A welded machine bed stands on levelling feet whose M24 studs screw up through the sole of a hollow girder. A fitter must reach the lock nut on each stud from outside, without the girder being left open to dust. Measured from the girder's outer face and the top of its sole, the stud's axis lies 38 mm in and its end 40 mm up; the nut is 36 mm across flats and 21.5 mm high, and must also come off. An upright web stands 79 mm in, the girder is 386 mm high inside, and the opening in its outer plate will be cut to suit. The sole's thread carries the weight, so only the nut's clamping force acts here. We need 320 a year.

To come off a 40 mm stud, the nut needs 40 + 21.5 = 61.5 mm of height. I make a five-sided box, 140 mm wide and 100 mm high outside, from 4 mm S235. Its roof is 96 mm above the sole, and 45 mm stays free on each side of the nut's corners for the spanner.

The box is 79 mm deep, so its back lies on the web and its rim ends flush with the girder's outer face, where it can be welded. A 26 mm hole in the floor, 38 mm from the rim, clears the stud.

At 320 a year, one laser-cut blank with four folds is less work than five welded plates. The flanges stop short of each other at the corners, which keeps the bends free. The gaps are 5.7 mm wide, more than the sheet is thick, so weld closes them over a copper bar held in the corner from inside, before the box goes into the girder.

CAD program (CadQuery, mm):

```python
"""Foot pocket."""

import cadquery as cq

WALL = 12
GIRDER_WIDTH = 170
FOOT_INSET = 38
FOOT_THREAD = 24
POCKET, POCKET_SHEET = (140, 100, (GIRDER_WIDTH - WALL) / 2), 4


def channel(plane, width, depth, length, t):
    """A sheet folded up along two sides, with an inside bend radius of t."""
    half = width / 2
    return (
        cq.Workplane(plane)
        .moveTo(-half, depth)
        .lineTo(-half, 2 * t)
        .tangentArcPoint((-half + 2 * t, 0), relative=False)
        .lineTo(half - 2 * t, 0)
        .tangentArcPoint((half, 2 * t), relative=False)
        .lineTo(half, depth)
        .lineTo(half - t, depth)
        .lineTo(half - t, 2 * t)
        .tangentArcPoint((half - 2 * t, t), relative=False)
        .lineTo(-half + 2 * t, t)
        .tangentArcPoint((-half + t, 2 * t), relative=False)
        .lineTo(-half + t, depth)
        .close()
        .extrude(length / 2, both=True)
    )


def pan(size, t):
    """A sheet of outside sizes (wide, high, deep) about the origin, with flanges toward +z."""
    w, h, depth = size
    return channel("XZ", w, depth, h - 4 * t, t).union(channel("YZ", h, depth, w - 4 * t, t))


def make_foot_pocket():
    """Its back lies on the web at z = 0, and its rim at the girder's outer face, z = 79; y points up, and the sole's top is at y = -50."""
    foot_hole = (
        cq.Workplane("XZ", origin=(0, -POCKET[1] / 2, POCKET[2] - FOOT_INSET))
        .circle((FOOT_THREAD + 2) / 2)
        .extrude(-POCKET_SHEET)
    )
    return pan(POCKET, POCKET_SHEET).cut(foot_hole)


result = make_foot_pocket()
```
